This is the top half of the housing at the end of a golf trolley's handle, which slides 40 mm on a tube 40 mm deep and 34 mm wide with 11 mm corners. The tube rises to the rear at 33°. From a datum on its axis, x runs rearward along it and z up, square to it. A 4 mm cross pin in the tube, at x = 90 when pushed in, must end the travel. The lower half bears under the tube at x = −27 and carries the 16 mm handlebar at x = 167, z = −23, which takes 168 N square to the tube and 109 N along it; screws of 3.5 mm come up from it at (−16, ±31) and (108, ±28). The handlebar leaves between the halves at y = ±58. At x = 0, z = 0 an M5 screw on each side holds an accessory station at y = ±51, and the halves keep its nut from turning. A screen unit, 77 mm wide with a 101 × 86 mm frame, drops in from outside on a face that starts at x = 134, z = 47 and falls rearward at 50° to the tube. A clamp lever 13.6 mm wide turns on a 3 mm pin at x = −3, z = 33, over a 14 × 13.6 mm pad that presses on the tube. An 18 mm satellite aerial, 5 mm thick, lies level at x = 111 and needs clear sky. It works in rain. Quantity: 8,000 yearly.

The aerial rules out metal overhead, so the shell is PC-ABS, 2.5 mm thick, and two ribs under the crown carry the aerial level.

A cross rib guides the tube. Its rear face is at x = 48; with the pin's 2 mm radius, that gives 40 mm of travel. The same rib takes the handlebar's leverage: (168 × 194 + 109 × 23) / 73.5 = 478 N on the tube's flat top, 12 mm wide. The rib is about 2.75 mm thick there, so the pressure is 14.5 MPa.

The screen's opening is 80.2 mm wide at its foot and, with its draft, 81.7 mm at its top, which lets the unit through and leaves a land of 2.9 to 2.1 mm on each side for gluing its frame; along the top edge the land is 1.6 mm. Its walls run square to the tube, so it needs no slide.

The pad slides in a chimney with about 0.2 mm of play on each side, draft included, which keeps its tilt under the lever to about 3°. Two 3 mm lugs beside it hold the lever's pin, and the pin's hole needs the tool's only slide. The screws end in blind bosses, so the top has no screw holes for rain to enter.

CAD program (FreeCAD, mm):

```python
"""Upper head."""

import math
import FreeCAD as App
import Part
from FreeCAD import Vector

RIB_DRAFT = 0.6
HEAD_WALL = 2.5
TUBE = (40, 34, 1.6, 11)  # depth, width, wall, corner radius
HANDLE_ANGLE = 38
HANDLE_RUN = (100, 1400, 5, 73)  # straight, radius, bend, straight to the head's collar
SCREEN_TOP, SCREEN_SLOPE = (134, 47), 50
HEAD_FRONT = [
    [(-28, 42, 0), (-28, 37, 15), (-27.5, 17, 28)], [(-22, 45, 0), (-22, 40, 17), (-22, 18, 29)], [(12, 45, 0), (12, 39, 17), (12, 17, 29)],
    [(28, 38, 0), (28, 34, 17), (28, 14, 28)], [(55, 39, -6), (55, 35, 13), (55, 15, 26)], [(95, 47, -15), (95, 44, 8), (95, 29, 34)],
    [(124, 51, -21), (126, 48, 8), (128, 43, 45)],
]
HEAD_REAR = [  # seam, shoulder, and the screen face's edge: how far down it, half width
    [(134, 52, -23), (134, 49, 8), (0, 45)], [(146, 55, -23), (142, 51, 4), (6, 45)], [(165, 56, -23), (164, 53, -4), (45, 45)],
    [(180, 55, -23), (178, 52, -13), (64, 45)], [(189, 54, -23), (185, 51, -18), (75, 45)], [(195, 50, -41), (195, 48, -31), (92, 44)], [(206, 44, -42), (205, 43, -38), (107, 41)],
]
HEAD_BLENDS = (5, 3.8)
HEAD_SCREWS = [(-16, 31, 0), (108, 28, 8)]  # x, y, and the height at which the shells' bosses meet
HEAD_GUIDE = 45
HEAD_MOUTH = (-30, -24)
LEVER_PIVOT = (-3, 33)
LEVER_HALF = 6.8
CAM_R = 5
STATION_Y = 51
BAR_AT = (167, -23)
BAR_D = 16
GRIP_Y = 58
GRIP_D = (34, 26)
SCREEN_WINDOW = (6, 101.5, 40)
GPS_AT = (111, 29)
PILOT = {2.9: 2.3, 3.5: 2.8, 4.2: 3.3}
CLEAR = {2.9: 3.3, 3.5: 4, 4.2: 4.7, 4: 4.5, 5: 5.5, 6: 6.4, 8: 8.2}
SIDES = (1, -1)
ORIGIN, X_AXIS, Y_AXIS, Z_AXIS = Vector(0, 0, 0), Vector(1, 0, 0), Vector(0, 1, 0), Vector(0, 0, 1)


def tan(angle):
    return math.tan(math.radians(angle))


def oblong(x0, x1, y0, y1, radius=0):
    return [(x0, y0, radius), (x1, y0, radius), (x1, y1, radius), (x0, y1, radius)]


def outline(corners, inset=0, z=0):
    """A closed wire through corners (x, y) or (x, y, radius), moved inward by inset."""
    points = [Vector(c[0], c[1], z) for c in corners]
    count = len(points)
    hand = math.copysign(1, sum(a.x * b.y - b.x * a.y for a, b in zip(points, points[1:] + points[:1])))
    rounds = []
    for k, corner in enumerate(corners):
        come = (points[k] - points[k - 1]).normalize()
        go = (points[(k + 1) % count] - points[k]).normalize()
        turn = math.atan2(come.cross(go).z, come.dot(go))
        inward = Vector(-come.y - go.y, come.x + go.x, 0).normalize() * hand
        tip = points[k] + inward * (inset / math.cos(turn / 2))
        if len(corner) > 2 and corner[2]:
            radius = max(corner[2] - inset * math.copysign(1, turn * hand), 0.3)
            back = radius * abs(math.tan(turn / 2))
            rounds.append((tip - come * back, tip + (go - come).normalize() * (radius / math.cos(turn / 2) - radius), tip + go * back))
        else:
            rounds.append((tip,))
    edges = []
    for here, there in zip(rounds, rounds[1:] + rounds[:1]):
        if len(here) == 3:
            edges.append(Part.Arc(*here).toShape())
        edges.append(Part.LineSegment(here[-1], there[0]).toShape())
    return Part.Wire(edges)


def pad(corners, *levels):
    """An outline raised along Z through levels (z, inset): the insets give draft and chamfers."""
    if len(levels) == 2 and levels[0][1] == levels[1][1]:
        return Part.Face(outline(corners, levels[0][1], levels[0][0])).extrude(Vector(0, 0, levels[1][0] - levels[0][0]))
    return Part.makeLoft([outline(corners, inset, z) for z, inset in levels], True, True)


def drafted(z0, z1, angle=RIB_DRAFT):
    """Levels for a pad that narrows from z0 to z1."""
    return (z0, 0), (z1, abs(z1 - z0) * tan(angle))


def turned(profile):
    """Corners (r, z) or (r, z, radius) revolved about Z."""
    return Part.Face(outline(profile)).rotated(ORIGIN, X_AXIS, 90).revolve(ORIGIN, Z_AXIS, 360)


def rib(a, b, thick, z0, z1):
    """A drafted rib from a to b in plan, thick at its root z0."""
    start = Vector(a[0], a[1], 0)
    run = Vector(b[0], b[1], 0) - start
    bar = pad(oblong(0, run.Length, -thick / 2, thick / 2), *drafted(z0, z1))
    return bar.rotated(ORIGIN, Z_AXIS, math.degrees(math.atan2(run.y, run.x))).translated(start)


def feature_line(poles):
    """A quadratic B-spline steered by poles."""
    count = len(poles)
    curve = Part.BSplineCurve()
    curve.buildFromPolesMultsKnots(poles, [3] + [1] * (count - 3) + [3], [float(k) for k in range(count - 1)], False, 2)
    return curve.toShape()


def skin(stations, blends, wall=0):
    """A sculpted solid, symmetric about y = 0. A station lists points (x, y, z) from the rim to the crown; points in the
    same place of each station steer one feature line, which is rounded over its blend. With wall: the room inside."""
    net = []
    for station in stations:
        points = [Vector(p) for p in station]
        points.append(Vector(points[-1].x, 0, points[-1].z))
        row = [points[0]]
        for before, point, after, blend in zip(points, points[1:], points[2:], blends):
            back = min(blend, 0.45 * (before - point).Length, 0.45 * (after - point).Length)
            start, end = [point + (p - point).normalize() * back for p in (before, after)]
            row += [start, (start + point * 2 + end) * 0.25, end]
        net.append([*row, points[-1]])
    up = math.copysign(1, net[1][-1].z - net[1][0].z)
    # end planes: origin, normal
    ends = [(row[0], Vector(0, up, 0).cross(row[-1] - row[0]).normalize()) for row in (net[0], net[-1])]
    if wall:
        net = [[point - surface_normal(net, i, j) * (up * wall) for j, point in enumerate(row)] for i, row in enumerate(net)]
        net = [[row[0] - Vector(0, 0, up * (wall + 1)), *row[1:]] for row in net]
        ends = [(origin + normal * depth, normal) for (origin, normal), depth in zip(ends, (wall, -wall))]
    for i, (origin, normal) in zip((0, -1), ends):
        net[i] = [p - Vector((p - origin).dot(normal) / normal.x, 0, 0) for p in net[i]]
    lines = [feature_line([row[j] for row in net]) for j in range(len(net[0]) - 1)]
    side = []
    for j in range(0, len(lines) - 1, 3):
        side.append(Part.makeRuledSurface(lines[j], lines[j + 1]))
        side.append(Part.makeLoft([Part.Wire([e]) for e in lines[j + 1 : j + 4]], False, False, False, 8))
    other_side = [f.mirror(ORIGIN, Y_AXIS) for f in reversed(side)]
    floor, crown = [Part.makeRuledSurface(lines[j], lines[j].mirror(ORIGIN, Y_AXIS)) for j in (0, -1)]
    strips = [*side, crown, *other_side, floor]  # in order around the section
    caps = []
    for origin, normal in ends:
        rim = [e for f in strips for e in f.Edges if all(abs((p - origin).dot(normal)) < 1e-4 for p in e.discretize(3))]
        caps.append(Part.Face(Part.Wire(rim)))
    shell = Part.Compound(strips + caps)
    shell.sewShape()
    return Part.Solid(shell.Shells[0])


def surface_normal(net, i, j):
    """The normal at one point of a skin, outward if the crown is above the rim and inward if it is below, lengthened where the feature line bends."""
    row = net[i]
    if j >= len(row) - 2:
        over = Vector(0, -1, 0)
    elif j % 3 == 2:
        over = row[j + 1] - row[j - 1]
    else:
        over = row[j - j % 3 + 1] - row[j - j % 3]
    runs = [(net[k + 1][j] - net[k][j]) for k in (i - 1, i) if 0 <= k < len(net) - 1]
    normals = [over.cross(run).normalize() for run in runs]
    mean = sum(normals, Vector()).normalize()
    return mean * (1 / math.sqrt(max(mean.dot(normals[0]), 0.5)))


HEAD_ANGLE = HANDLE_ANGLE - HANDLE_RUN[2]
SCREEN = App.Placement(Vector(SCREEN_TOP[0], 0, SCREEN_TOP[1]), App.Rotation(Y_AXIS, SCREEN_SLOPE))
GPS = App.Placement(Vector(GPS_AT[0], 0, GPS_AT[1]), App.Rotation(Y_AXIS, HEAD_ANGLE))


def paired(spots):
    return [(spot[0], s * spot[1], *spot[2:]) for spot in spots for s in SIDES]


def on_screen(down, y):
    return SCREEN.multVec(Vector(down, y, 0))


HEAD_UPPER = HEAD_FRONT + [[seam, shoulder, on_screen(*edge)] for seam, shoulder, edge in HEAD_REAR]


def boss(foot, root, screw, depth):
    """A boss that ends at foot and grows toward root, with its cored pilot hole."""
    lean, into = abs(root - foot) * tan(RIB_DRAFT), math.copysign(depth, root - foot)
    return turned([(PILOT[screw] / 2, foot), (screw, foot), (screw + lean, root), (0, root), (0, foot + into), (PILOT[screw] / 2 - depth * tan(RIB_DRAFT), foot + into)])


def tube_way(x0, x1, apex_z=0):
    deep, wide, radius = TUBE[0] / 2 + 0.25, TUBE[1] / 2 + 0.3, TUBE[3] + 0.1
    way = pad([(wide + 0.3, apex_z), (wide, deep, radius), (-wide, deep, radius), (-wide - 0.3, apex_z), (-wide, -deep, radius), (wide, -deep, radius)], (x0, 0), (x1, 0))
    return way.rotated(ORIGIN, Vector(1, 1, 1), 120)  # X to Y, Y to Z, Z to X


def head_sleeves():
    """The half sleeves of a shell for the accessory stations and the handlebar: outsides, hollows and holes."""
    outsides, hollows, holes = [], [], []
    for x, z, d, y0, y1, hole in ((0, 0, 24, 36, STATION_Y, CLEAR[5]), (*BAR_AT, GRIP_D[0], 44, GRIP_Y, BAR_D + 0.2)):
        for s in SIDES:
            way = Vector(0, s, 0)
            outer_half = pad(oblong(x - 30, x + 30, 0, s * y1), *drafted(z, z + 25))
            inner_half = pad(oblong(x - 30, x + 30, 0, s * (y1 - HEAD_WALL)), *drafted(z, z + 25)).translated(Vector(0, 0, -1))
            outsides.append(Part.makeCylinder(d / 2, y1 + 1 - y0, Vector(x, s * y0, z), way).common(outer_half))
            hollows.append(Part.makeCylinder(d / 2 - HEAD_WALL, y1 - y0 + 2, Vector(x, s * (y0 - 2), z), way).common(inner_half))
            holes.append(Part.makeCylinder(hole / 2, HEAD_WALL + 2, Vector(x, s * (y1 - HEAD_WALL - 1), z), way))
    flat = NUTS[5][0] / 2 + 1.2
    traps = [rib((x, s * (STATION_Y - 7.5)), (x, s * STATION_Y), 2.2, 12, -2) for x in (flat, -flat) for s in SIDES]  # hold the stations' nuts
    hollows[:2] = [hollow.cut(traps) for hollow in hollows[:2]]
    return outsides, hollows, holes


def pad_plan(grow=0):
    return oblong(-CAM_R - 2 - grow, CAM_R + 2 + grow, -LEVER_HALF - grow, LEVER_HALF + grow, 1 + grow)


def upper_head_windows():
    x0, x1 = [on_screen(down, SCREEN_WINDOW[2]).x for down in SCREEN_WINDOW[:2]]
    return [pad(oblong(x0, x1, -SCREEN_WINDOW[2], SCREEN_WINDOW[2], 2), *drafted(-40, 55, -RIB_DRAFT)),
            pad(pad_plan(0.1), *drafted(TUBE[0] / 2, 45, -RIB_DRAFT)).translated(Vector(LEVER_PIVOT[0], 0, 0))]


def lever_pin_core():
    return Part.makeCylinder(1.5, 132, Vector(LEVER_PIVOT[0], -12, LEVER_PIVOT[1]), Y_AXIS)


def head_shell(stations):
    outsides, hollows, holes = head_sleeves()
    room = skin(stations, HEAD_BLENDS, HEAD_WALL).fuse(hollows)
    room = room.cut(rib((HEAD_GUIDE + 1.5, -60), (HEAD_GUIDE + 1.5, 60), 3, 32, -12))
    shell = skin(stations, HEAD_BLENDS).fuse(outsides)
    return shell, room, [*holes, tube_way(*HEAD_MOUTH), tube_way(HEAD_GUIDE - 1, HEAD_GUIDE + 4, -4)]


NUTS = {5: (8, 4.7, 6.2), 8: (13, 6.8, 9.2)}  # across flats, hexagon's height, height

outside, inside, holes = head_shell(HEAD_UPPER)
x, z = LEVER_PIVOT
lugs = pad([(x - 9, 26), (x + 12, 26), (x + 4, z + 4.5, 4), (x - 4, z + 4.5, 4)], (-14, 0), (14, 0)).rotated(ORIGIN, X_AXIS, 90)
gps_room = pad(oblong(-30, 30, -30, 30), (0, 0), (40, 0)).transformed(GPS.toMatrix())
ribs = [gps_room.common(rib((GPS_AT[0] - 8, s * 7.6), (GPS_AT[0] + 6.5, s * 7.6), 2.2, 48, 20)) for s in SIDES]  # carry the GPS aerial
chimney = pad(pad_plan(2.1), *drafted(TUBE[0] / 2 + 0.3, 32, -RIB_DRAFT)).translated(Vector(x, 0, 0))
bosses = [boss(foot, 45, 3.5, 32).translated(Vector(bx, by, 0)) for bx, by, foot in paired(HEAD_SCREWS)]

shell = outside.fuse([lugs.common(rib((x - 12, s * (LEVER_HALF + 1.9)), (x + 14, s * (LEVER_HALF + 1.9)), 3, 26, z + 6)) for s in SIDES])
shell = shell.cut(inside.cut([chimney, *ribs, *bosses]))
shell = shell.cut([*holes, *upper_head_windows(), lever_pin_core()])

result = shell.removeSplitter()
Part.show(result)
```
